Needed: the lower nose of an indoor robot, below the slit through which its laser scanner looks. It hides the front of the base plate and takes scuffs, but no weight. For service it must come off forward, with its fixings reached from below.

Coordinates: x from the middle, y rearward, z from the floor, in mm.
- Base plate: underside z 70, front edge y −219. M4 nuts at x ±55, y −194 and x ±160, y −186.
- Scanner: beam at z 110, free for 5 below it.
- Two floor sensors look straight down at x ±120, y −195.
- Castors swivel within 49 of x ±145, y −139 up to z 32; from there their space narrows to 38 at z 50.
- The white side covers begin on a plane that leans back 16 degrees, through y −186 at z 26.
- Room: x ±275, forward to y −260, and at least 20 above the floor.

Wet floors and disinfectant are normal. 500 a year.

The nose curves in two directions and needs screw seats inside, so it is an ABS moulding with a 3 mm wall, which thins to about 2.3 mm where the front turns under.

It is drawn downward. The bowl is widest near its top edge and narrows toward the floor, so the outside releases without slides. It is about 480 mm wide and ends at z 105, just under the scanner's free band.

The screws sit in four wells that rise from the bottom to the base plate. Each well is 11 mm across at the screw head and widens by 2 degrees toward its mouth. Its 3 mm floor is clamped flat against the plate, so the curved shell isn't bent by the screws.

Two notches 18 mm wide let the floor sensors see out. They run out to the rear edge, because round 18 mm holes would leave a web of only 0.9 to 1.8 mm there, which fills badly and breaks at the first scuff. The castors' swivel spaces are cut from the rear of the bottom. The rear edge follows the side covers' lean with a 0.4 mm seam. The gate is underneath, where it doesn't show.

CAD program (build123d, mm):

```python
"""Bumper."""

from functools import cache
from math import cos, radians, sin, tan
from build123d import *

WALL = 3  # moulded covers
EDGE = 243  # where white meets dark
SKIRT_Z = 30
NOSE = 232
BOW_R, CORNER_R = 640, 45  # nose and tail, seen from above
BOWL_Z, BOWL_R, CHIN_R = 115, 85, 20  # bumper and rear cover
SLOT_Z, SLOT_H = 110, 10  # lidar slot
LEAN, LOOP_Y = 16, -197
BASE_Z = 70
CASTORS, CASTOR_SWEEP = [(s * 145, y) for y in (-139, 198) for s in (1, -1)], 49
BUMPER_SCREWS = [(s * x, y) for x, y in ((55, -194), (160, -186)) for s in (1, -1)]
CLIFFS = [(s * x, y, turn) for x, y, turn in ((120, -195, 90), (88, 224, 0)) for s in (1, -1)]  # floor sensors, ahead and behind
CASTOR_D = 50  # wheel diameter
LOOP = Pos(0, LOOP_Y, 0) * Rot(-LEAN, 0, 0)
UP = (Align.CENTER, Align.CENTER, Align.MIN)
CUT = Mode.SUBTRACT


def sind(a):
    return sin(radians(a))


def cosd(a):
    return cos(radians(a))


def tand(a):
    return tan(radians(a))


def above(points, z):
    return [Pos(p[0], p[1], z) for p in points]


def copies(piece, places):
    return [place * piece for place in places]


def across(y):
    """The sketch plane at this depth: x across, z up. It looks forward."""
    return Plane.XZ.offset(-y)


def outline(*corners):
    """A face through corners (a, b) or (a, b, radius)."""
    points = [c[:2] for c in corners]
    if sum(p[0] * q[1] - q[0] * p[1] for p, q in zip(points, points[1:] + points[:1])) < 0:
        points.reverse()
    with BuildSketch() as sketch:
        Polygon(*points, align=None)
        for a, b, r in (c for c in corners if len(c) > 2):
            fillet(sketch.vertices().sort_by_distance((a, b, 0))[0], r)
    return sketch.face()


def bow(half, tip, back, crown, corner, draft=0.0):
    """A plan with straight sides and a bowed end at y = tip."""
    with BuildSketch() as sketch:
        with BuildLine():
            x = half - (tip - crown + (crown**2 - half**2) ** 0.5 - back) * tand(draft)
            y = tip - crown + (crown**2 - x**2) ** 0.5
            Polyline((-x, y), (-half, back), (half, back), (x, y))
            ThreePointArc((x, y), (0, tip), (-x, y))
        make_face()
        fillet(sketch.vertices().group_by(Axis.Y)[-1], corner)
    return sketch.face()


def well(t, depth, draft):
    """A sunk seat for an M4 screw, open toward +z. The floor's underside lies on z = 0."""
    r = 5.5 + t * (1 - sind(draft)) / cosd(draft)
    with BuildPart() as cone:
        with Locations((0, 0, WALL - t)):
            Cone(r, r + depth * tand(draft), depth, align=UP)
    return cone.part


@cache
def bowl_form(t, tip):
    """The lower hull toward +y."""
    def level(a):
        return bow(EDGE - BOWL_R + (BOWL_R - t) * cosd(a), tip - CHIN_R + (CHIN_R - t) * cosd(a), 60, BOW_R, CORNER_R - t)

    levels = [Pos(0, 0, BOWL_Z - (BOWL_R - t) * sind(a)) * level(a) for a in range(3, 84, 10)]
    with BuildPart() as form:
        loft(levels)
        loft([levels[0], Pos(0, 0, BOWL_Z + 45) * bow(EDGE + 0.6 - t, tip + 0.7 - t, 60, BOW_R, CORNER_R - t)])
    return form.part


def castor_rooms():
    """Where the castors swivel"""
    return copies(turned([(0, 0), (CASTOR_SWEEP + 1, 0), (CASTOR_SWEEP, 32), (CASTOR_SWEEP - 11, CASTOR_D), (0, CASTOR_D)]), above(CASTORS, 0))


@cache
def bumper_form(t):
    with BuildPart() as form:
        add(bowl_form(t, NOSE), rotation=(0, 0, 180))
        for x, y in BUMPER_SCREWS:
            add(Pos(x, y, BASE_Z) * Rot(180, 0, 0) * well(t, 50, 2), mode=CUT)
    return form.part


def turned(section):
    with BuildPart() as body:
        revolve(Plane.XZ * outline(*section), axis=Axis.Z)
    return body.part


with BuildPart() as cover:
    add(bumper_form(0))
    add(bumper_form(WALL), mode=CUT)
    split(bisect_by=Plane.XY.offset(SLOT_Z - SLOT_H / 2), keep=Keep.BOTTOM)
    split(bisect_by=Plane(LOOP * across(WALL).location))
    add(castor_rooms(), mode=CUT)
    with Locations(*[(x, y, BASE_Z) for x, y in BUMPER_SCREWS]):
        Cylinder(2.5, 3 * WALL, mode=CUT)
    with BuildSketch():  # the floor sensors look through these notches, which run out to the rear edge
        with Locations(*[(x, y + 11) for x, y, _ in CLIFFS[:2]]):
            SlotOverall(40, 18, rotation=90)
    extrude(amount=SKIRT_Z + 10, mode=CUT)

result = cover.part
```
